A robot's mast folds backward through 108°. This is the fixed half of the joint. Datum: the mast's axis, at the plane where the halves meet.

- Tube below: 25 mm, top end 30 under the datum, with a 4.2 hole in its rear wall 12 lower. It is free down to 168.
- Pivot: M8 carriage bolt (8 mm square neck), 45 behind the axis.
- Moving half: a central tongue, 22 wide and R34 about the pivot. With the mast upright, its rim is cut back to R26 from the front round below to 2° under rearward. The step there needs a stop when folded.
- Brake: 860 N squeezes this part onto two 46 mm rubber washers, which stand 0.4 proud of the tongue's sides. It comes from a 28 mm shim on the right and a 24 mm washer on the left. A disc spring, 1.08 high as fitted, lies between the shim and the bolt's head.
- Lock: a plate on the left, 19 from the middle, pushes two 8 mm pins through on a 36 circle, 120° and 300° from rearward, counted upward. They hold 25 N m. Two 8 mm springs, 6 long, lift it, a quarter turn on.
- A 5 mm cable passes from the tube round behind the pivot, bent to R15 or more.
- 400 a year.

Mast bending would split layers stacked along the mast, so the part prints in PETG on its side. Tube seat, bolt hole and pin guides are then bored.

Two cheeks form a fork of 22.6, which leaves 0.3 each side of the tongue. The left cheek is 7.7 thick and guides the pins: 25 N m / 36 mm = 690 N, or about 11 MPa in each hole. The right cheek is 13.7 thick and takes the shim in a recess and the bolt's neck in a square pocket, so the bolt cannot turn.

The sleeve holds the tube over 89 mm. Its lower end is slit, and a collar with two M4 screws closes it. A third M4 screw enters from the rear to meet the tube's hole.

The groove between the cheeks ends in a solid step, the folded stop, and a thin guard covers it against fingers. A 7.5 mm wide duct leads the cable from the tube into the tongue, whose own drum takes it round the pivot.

The model, in CadQuery:

```python
"""Lower hinge."""

import math
import cadquery as cq

FOLD_BACK = 45
CLEAR = {2: 2.4, 2.5: 2.9, 3: 3.4, 4: 4.5, 5: 5.5, 8: 8.4, 10: 10.5}
CAP_HEAD = {2: 3.8, 2.5: 4.5, 3: 5.5, 4: 7, 5: 8.5}  # ISO 4762
NUT = {3: (5.5, 2.4), 4: (7, 3.2), 8: (13, 6.8), 10: (16, 8.4)}  # ISO 4032
LEAD_IN = 0.5
POCKET_PLAY = 0.3
TUBE_D = 25
TUBE_WALL = 1.5
TUBE_BORE = 25.1
TUBE_GAP = 30
TUBE_SCREW = 12
HINGE_SCREW_AT = 42
KNUCKLE_D, TONGUE_W, TONGUE_R, STOP_ANGLE, SLIT = 68, 22, 26, 250, 1.5
CHEEK_RIGHT, CHEEK_LEFT, DISC_SEAT, WEB_W = -25, 19, -21.5, 38
SLEEVE_D = 31
SLEEVE_DOWN = 119
COLLAR = (44, 29, 44)
COLLAR_SCREWS = [(20, -108), (20, -86)]
COLLAR_NUT = -12
FOLD_WASHER = (24, 2)
BOLT_HOLE = 8.1
BOLT_SQUARE = (8, 5)
FORK_PLAY = 0.3
FORK_LEAD_IN = 1
DISC_FITTED = 1.08
DISC_SHIM = (28, 20, 0.5)
BRAKE_SINK = 2.25
GUARD_GAP, GUARD_T, GUARD_FOOT, GUARD_END = 0.5, 2, 3, 352  # a guard on the right cheek covers the groove that the stop closes
DUCT_W, DUCT_Y, DUCT_Z, DUCT_BENDS, CHAMBER_R, DRUM_Y, DRUM_R = 7.5, (-5, 8), 26, (15, 10), 30, 40, 12.5
LOCK_R = 18
LOCK_ANGLE = 120
LOCK_GUIDE = 8.1
LOCK_SPRING = (8, 0.6, 6)
X, Y, Z = cq.Vector(1, 0, 0), cq.Vector(0, 1, 0), cq.Vector(0, 0, 1)
TUBE_SCREW_SEAT = TUBE_D / 2 - TUBE_WALL + TUBE_SCREW
FORK = TONGUE_W / 2 + FORK_PLAY
DISC_X = DISC_SEAT - DISC_SHIM[2]
BOLT_SEAT = DISC_X - DISC_FITTED


def block(xs, ys, zs):
    size = [abs(b - a) for a, b in (xs, ys, zs)]
    return cq.Workplane("XY").box(*size, centered=False).translate((min(xs), min(ys), min(zs)))


def bores(d, points, way, depth, lead_in=0):
    tools = []
    for p in points:
        tools.append(cq.Solid.makeCylinder(d / 2, depth, cq.Vector(p), way))
        if lead_in:
            tools.append(cq.Solid.makeCone(d / 2 + lead_in, d / 2, lead_in, cq.Vector(p), way))
    return cq.Workplane("XY").newObject(tools)


def prism(plane, points, start, end):
    return cq.Workplane(plane).workplane(offset=start).polyline(points).close().extrude(end - start)


def polar(r, degrees, about=(0, 0)):
    return about[0] + r * math.cos(math.radians(degrees)), about[1] + r * math.sin(math.radians(degrees))


PIVOT = (FOLD_BACK, 0)


def knuckle(start, end, r=KNUCKLE_D / 2):
    """A slice of the ball round the fold's pivot."""
    low, high = math.sqrt(r * r - start * start), math.sqrt(r * r - end * end)
    return (
        cq.Workplane("XY")
        .moveTo(start, FOLD_BACK + low)
        .lineTo(start, FOLD_BACK)
        .lineTo(end, FOLD_BACK)
        .lineTo(end, FOLD_BACK + high)
        .threePointArc((0, FOLD_BACK + r), (start, FOLD_BACK + low))
        .close()
        .revolve(360, (0, FOLD_BACK), (1, FOLD_BACK))
    )


def harness_duct():
    """The duct of both halves, from tube to tube round the tongue's drum; this part gets its lower end. The chamber takes up the slack of the folded mast."""
    (front, rear), mouth = DUCT_Y, TUBE_GAP + DUCT_BENDS[1]
    duct = (
        cq.Workplane("YZ")
        .polyline([(front, mouth), (front, DRUM_R), (FOLD_BACK, DRUM_R), (FOLD_BACK, DUCT_Z), (rear, DUCT_Z), (rear, mouth)])
        .close()
        .extrude(DUCT_W / 2, both=True)
    )
    for corner, r in zip(((0, front, DRUM_R), (0, rear, DUCT_Z)), DUCT_BENDS):
        duct = duct.edges(cq.selectors.NearestToPointSelector(corner)).fillet(r)
    chamber = cq.Workplane("YZ").center(*PIVOT).circle(CHAMBER_R).extrude(DUCT_W / 2, both=True)
    drum = cq.Workplane("YZ").slot2D(2 * DRUM_Y + 2 * DRUM_R, 2 * DRUM_R).extrude(DUCT_W, both=True)
    return duct.mirror("XY", union=True).union(chamber).cut(drum)


def lock_places(turn=0, about=PIVOT):
    """The lock's two pins; a quarter turn on, its springs."""
    return [polar(LOCK_R, LOCK_ANGLE + turn + a, about) for a in (0, 180)]


collar_top, rim = COLLAR[2] - SLEEVE_DOWN, math.sqrt((KNUCKLE_D / 2) ** 2 - FORK**2)
square, square_l = BOLT_SQUARE[0] + 0.5, BOLT_SQUARE[1] + POCKET_PLAY
inner = KNUCKLE_D / 2 + GUARD_GAP
guard = (
    knuckle(-FORK - GUARD_FOOT, FORK - GUARD_GAP, inner + GUARD_T)
    .cut(knuckle(-FORK, FORK + 1, inner))
    .intersect(prism("YZ", [PIVOT, *[polar(KNUCKLE_D, a, PIVOT) for a in (STOP_ANGLE - 10, 300, GUARD_END)]], -WEB_W, WEB_W))
)

hinge = prism("YZ", [(0, collar_top - 5), (23, collar_top - 5), (FOLD_BACK - 5, -28), PIVOT, (0, 0)], -WEB_W / 2, WEB_W / 2)
collar = (
    cq.Workplane("XY", origin=(0, COLLAR[1] / 2, -SLEEVE_DOWN))
    .rect(*COLLAR[:2])
    .extrude(COLLAR[2])
    .edges("|Z")
    .fillet(5)
)
hinge = hinge.union(collar)
for side in (1, -1):  # web and collar run into the sleeve at 45 degrees
    hinge = hinge.cut(
        prism("XY", [(side * TUBE_D / 2, -1), (side * FOLD_BACK, -1), (side * FOLD_BACK, FOLD_BACK - TUBE_D / 2 - 1)], -SLEEVE_DOWN, 0)
    )
hinge = hinge.union(knuckle(CHEEK_RIGHT, CHEEK_LEFT))
hinge = hinge.cut(
    prism("YZ", [PIVOT, *[polar(KNUCKLE_D * 0.6, a, PIVOT) for a in range(STOP_ANGLE, 540, 29)], (0, 0)], -FORK, FORK)
)  # leaves the stop for the folded mast

# the fork's lead-in runs from the front over the top round the fold's pivot
fork_lead_in = (
    cq.Workplane("XY")
    .polyline([
        (FORK, FOLD_BACK - rim + FORK_LEAD_IN),
        (FORK + 2 * FORK_LEAD_IN, FOLD_BACK - rim - FORK_LEAD_IN),
        (-FORK - 2 * FORK_LEAD_IN, FOLD_BACK - rim - FORK_LEAD_IN),
        (-FORK, FOLD_BACK - rim + FORK_LEAD_IN),
    ])
    .close()
    .revolve(270, (0, FOLD_BACK), (-1, FOLD_BACK))
)
hinge = (
    hinge.cut(fork_lead_in)
    .cut(bores(2 * TONGUE_R + 1, [(-FORK, *PIVOT)], X, 2 * FORK))
    .union(guard)
    .union(cq.Workplane("XY").circle(SLEEVE_D / 2).extrude(-SLEEVE_DOWN))
    .cut(bores(TUBE_BORE, [(0, 0, -SLEEVE_DOWN)], Z, SLEEVE_DOWN - TUBE_GAP, LEAD_IN))
    .cut(harness_duct())
    .cut(block((-SLIT / 2, SLIT / 2), (0, FOLD_BACK), (-SLEEVE_DOWN, collar_top + 20)))
)

collar_nuts = (
    cq.Workplane(cq.Plane(origin=(COLLAR_NUT, 0, 0), xDir=(0, 0, 1), normal=(-1, 0, 0)))
    .pushPoints([(z, y) for y, z in COLLAR_SCREWS])
    .polygon(6, (NUT[4][0] + POCKET_PLAY) / math.cos(math.radians(30)))
    .extrude(COLLAR[0] / 2)
)
hinge = hinge.cut(bores(CLEAR[4], [(COLLAR[0] / 2, y, z) for y, z in COLLAR_SCREWS], -X, COLLAR[0])).cut(collar_nuts)

# Well and insert's seat of the screw that locks a tube
seat = (0, TUBE_SCREW_SEAT, -HINGE_SCREW_AT)
hinge = hinge.cut(bores(CAP_HEAD[4] + 0.8, [seat], Y, FOLD_BACK)).cut(bores(4 + 1, [seat], -Y, TUBE_SCREW, 0.3))

hinge = (
    hinge.cut(bores(BOLT_HOLE, [(CHEEK_RIGHT, *PIVOT)], X, KNUCKLE_D))
    .cut(bores(DISC_SHIM[0] + POCKET_PLAY, [(CHEEK_RIGHT, *PIVOT)], X, DISC_SEAT - CHEEK_RIGHT, LEAD_IN))
    .cut(bores(FOLD_WASHER[0] + POCKET_PLAY, [(CHEEK_LEFT, *PIVOT)], -X, BRAKE_SINK))
    .cut(block((BOLT_SEAT, BOLT_SEAT + square_l), (FOLD_BACK - square / 2, FOLD_BACK + square / 2), (-square / 2, square / 2)))
    .cut(bores(LOCK_GUIDE, [(CHEEK_LEFT, y, z) for y, z in lock_places()], -X, CHEEK_LEFT - FORK, LEAD_IN))
    .cut(bores(LOCK_SPRING[0] + 0.6, [(CHEEK_LEFT, y, z) for y, z in lock_places(90)], -X, LOCK_SPRING[2], LEAD_IN))
)

result = hinge
```
